- Closes one end of a tilting cradle and carries the toothed sector that drives it. 80 a year.
- Datum: tilt axis. A 90 mm trunnion passes through. Behind the plate stands its 100 mm hub, whose end is flush with the cradle's end.
- Cradle end: beam webs, skirts and cheeks, to be joined to the inner face. The skirts' lower edge is 10 mm above the axis.
- Sector: its web lies on the outer face, 17 mm from the cradle's end, inside a toothed rim of 268 mm inner radius. Its middle points 16° forward of straight down.
- Sector's holes at radius 222: M14 screws at ±20° and ±60° from its middle, 12 mm hardened dowels at ±48°.
- Torque 8 kN m at peak, and about 23 kN m (estimate) if the cradle hits its end stop.
- The sector must run true to the trunnion.

The plate must weld to the cradle, hold threads, and present a face square to the trunnion. I cut it by plasma from S235, weld it on, then face it square to the hub's bore, leaving 17 mm.

A radius of 266 fills the sector's rim with 2 mm to spare, so the screws at 222 have plenty of metal outside them. The top is cut straight 22 mm above the axis. That overlaps the skirts by 12 mm for a weld, and nothing higher is needed. The 94 mm hole clears the trunnion by 2 mm all round, because the hub locates it.

The dowels take the torque. At the end stop each carries up to 23 / 0.222 / 2 = 52 kN and bears on the plate with 52,000 / (12 × 17) = 255 MPa, past yield. Screw friction takes a share, but the holes need a look after such a stop. They are reamed through the sector itself, and the two are kept as a pair.

The model, in FreeCAD:

```python
"""End plate."""

import math
import FreeCAD as App
import Part
from FreeCAD import Vector

TIGHT = 0.02


def polar(radius, angle, centre=(0, 0)):
    return centre[0] + radius * math.cos(math.radians(angle)), centre[1] + radius * math.sin(math.radians(angle))


TRUNNION_D = 90
SECTOR_RIM_R = 268
SECTOR_HALF = 74
SECTOR_MIDDLE = 180 + SECTOR_HALF
SECTOR_BOLT_R = 222
SECTOR_BOLTS = (-60, -20, 20, 60)
SECTOR_DOWELS = (-48, 48)
DOWEL_D = 12
END_PLATE_R, END_PLATE_TOP, END_PLATE_T = SECTOR_RIM_R - 2, 22, 17  # faced square to the hubs' bores
END_PLATE_BOLTS, END_PLATE_DOWELS = ([polar(SECTOR_BOLT_R, SECTOR_MIDDLE + a) for a in angles] for angles in (SECTOR_BOLTS, SECTOR_DOWELS))

bore_r = TRUNNION_D / 2 + 2
rim_x = math.sqrt(END_PLATE_R**2 - END_PLATE_TOP**2)
bore_x = math.sqrt(bore_r**2 - END_PLATE_TOP**2)

rim_left, rim_right = Vector(-rim_x, END_PLATE_TOP, 0), Vector(rim_x, END_PLATE_TOP, 0)
bore_left, bore_right = Vector(-bore_x, END_PLATE_TOP, 0), Vector(bore_x, END_PLATE_TOP, 0)
profile = Part.Wire([
    Part.Arc(rim_left, Vector(0, -END_PLATE_R, 0), rim_right).toShape(),
    Part.LineSegment(rim_right, bore_right).toShape(),
    Part.Arc(bore_right, Vector(0, -bore_r, 0), bore_left).toShape(),
    Part.LineSegment(bore_left, rim_left).toShape(),
])
plate = Part.Face(profile).extrude(Vector(0, 0, END_PLATE_T))

for x, y in END_PLATE_BOLTS:
    plate = plate.cut(Part.makeCylinder(7, END_PLATE_T + 2, Vector(x, y, -1)))
for x, y in END_PLATE_DOWELS:
    plate = plate.cut(Part.makeCylinder((DOWEL_D - TIGHT) / 2, END_PLATE_T + 2, Vector(x, y, -1)))

result = plate
Part.show(result)
```
